We need 300 a year of the part that joins a cold head's helium cylinder to a vacuum pump's neck below and to its drive above. Its lower face, the datum, lies on a 180 mm neck flange with a 140 mm recess 5.5 mm deep, an O-ring round that recess and eight M6 screws from below on a 168 mm circle, from 22.5°; the cylinder's tube, stainless 304, 83 mm outside and 80 mm inside, ends at the datum. The drive's base lies 10 mm higher, with an 83 × 2 mm O-ring, six M6 screws from above on a 128 mm circle at 0 ± 14°, 180 ± 14° and 270 ± 22°, and two M6 screws up into it at 90 ± 6° on the 168 mm circle; its 79.9 × 8 mm spigot and a sprung 80 mm seal enter from above, trapped helium may reach 3.45 MPa, and the neck holds high vacuum.

The drive's six screws sit inside the neck's O-ring, so their holes must not reach the vacuum. Each has 8.5 mm of thread and is drilled 11.5 mm deep, which would pierce a 10 mm flange. A 139.9 mm spigot, 5 mm high, fills the neck's recess, centres the flange and leaves 3.5 mm under each hole. The eight neck holes lie outside the O-ring and are tapped right through.

Helium pushes the drive off with 3.45 MPa × 6,000 mm² = 20.7 kN, counted to the edge of the O-ring's recess. Over eight M6 screws that is 2.6 kN each, or 2.6 kN / 20.1 mm² = 129 MPa.

The recess is 1.5 mm deep and squeezes the 2 mm ring by a quarter. Below it a 15° cone closes the sprung seal as it enters the bore.

A 92 mm hub reaches 12 mm down and holds the tube in a brazing socket with 0.05 mm round it. Stainless 304 expands with the tube in the furnace. I turn the flange from a forged ring, whose grain runs round the bore. In thick tube, slag is drawn out along the axis and could leak air into the vacuum through the 3.5 mm under the drive's screw holes.

The part in FreeCAD (millimetres):

```python
"""Head flange."""

import FreeCAD as App
import Part
from FreeCAD import Vector
from math import cos, radians, sin, tan

PITCH = {3: 0.5, 4: 0.7, 5: 0.8, 6: 1, 8: 1.25, 10: 1, 12: 1.75, 14: 1.5, 16: 1, 18: 1, 24: 1.5}
CLEAR = {3: 3.4, 4: 4.5, 5: 5.5, 6: 6.6, 8: 9}
SLIP = 0.1
CORD = 2
SQUEEZED = 0.75
SEAT_WIDTH = 1.35
LEAD_IN, LEAD_SLOPE = 0.75, 30
DEEP = dict(base=8.5, cap=8.5, gland=8, lid=14, corner=13, plate=11, elbow=10, stay=12.5, earth=9, yoke=11.7, safety=10)  # blind threads
MOUNT_D = 180
MOUNT_PCD = 168
HEAD_FLANGE_T = 10
NECK_RING = 140
NECK_SPIGOT = 5
BORE_1 = 80
TUBE_1 = 83
HUB_D = 92
HUB_L = 12
CYLINDER_SEAT = 82
MOUTH_SLOPE = 15
BASE_PCD = 128
HEEL_SPREAD = 6


def polar(r, angle):
    return r * cos(radians(angle)), r * sin(radians(angle))


def circle_of(pcd, count, start=0):
    return [polar(pcd / 2, start + 360 * k / count) for k in range(count)]


CENTRE = [(0, 0)]
MOUNT_HOLES = circle_of(MOUNT_PCD, 8, 22.5)
SIDE_HOLES, FRONT_HOLES = [polar(BASE_PCD / 2, side + way) for side in (0, 180) for way in (-14, 14)], [polar(BASE_PCD / 2, way - 90) for way in (-22, 22)]
BASE_HOLES = SIDE_HOLES + FRONT_HOLES
HEEL_HOLES = [polar(MOUNT_PCD / 2, 90 + way) for way in (-HEEL_SPREAD, HEEL_SPREAD)]


def boss(d, z0, z1):
    return Part.makeCylinder(d / 2, z1 - z0, Vector(0, 0, z0))


def bore(shape, d, z0, z1, at=CENTRE):
    for x, y in at:
        shape = shape.cut(Part.makeCylinder(d / 2, z1 - z0, Vector(x, y, z0)))
    return shape


def hole(shape, d, depth, z, at=CENTRE):
    return bore(shape, d, z - depth, z, at)


def core(m):
    return round(m - PITCH[m] + 0.01, 1)


def tapped(shape, m, depth, z, at=CENTRE):
    shape = hole(shape, m, depth, z, at)
    return hole(shape, core(m), depth + 3 * PITCH[m], z, at)


def lead_in(shape, d, z, rise=LEAD_IN, slope=LEAD_SLOPE):
    """A cone at a bore's mouth, over which a seal enters."""
    height = rise / tan(radians(slope))
    return shape.cut(Part.makeCone(d / 2, d / 2 + rise, height, Vector(0, 0, z - height)))


def seat_d(ring, cord=CORD):
    return round(ring + 2 * SEAT_WIDTH * cord, 1)


def ring_seat(shape, ring, z, cord=CORD, at=CENTRE):
    """A recess in which the mating face squeezes an O-ring by a quarter."""
    return hole(shape, seat_d(ring, cord), SQUEEZED * cord, z, at)


part = boss(MOUNT_D, 0, HEAD_FLANGE_T)
part = part.makeChamfer(1, [e for e in part.Edges if e.CenterOfMass.z > HEAD_FLANGE_T - 0.01])
part = part.fuse(boss(NECK_RING - SLIP, -NECK_SPIGOT, 0))
part = part.fuse(boss(HUB_D, -HUB_L, 0)).removeSplitter()
part = bore(part, BORE_1, 0, HEAD_FLANGE_T)
part = bore(part, TUBE_1 + SLIP, -HUB_L, 0)
part = ring_seat(part, CYLINDER_SEAT, HEAD_FLANGE_T)
part = lead_in(part, BORE_1, HEAD_FLANGE_T - SQUEEZED * CORD, slope=MOUTH_SLOPE)
part = bore(part, CLEAR[6], 0, HEAD_FLANGE_T, HEEL_HOLES)
part = bore(part, 6, 0, HEAD_FLANGE_T, MOUNT_HOLES)
part = tapped(part, 6, DEEP["base"], HEAD_FLANGE_T, BASE_HOLES)

result = part
Part.show(result)
```
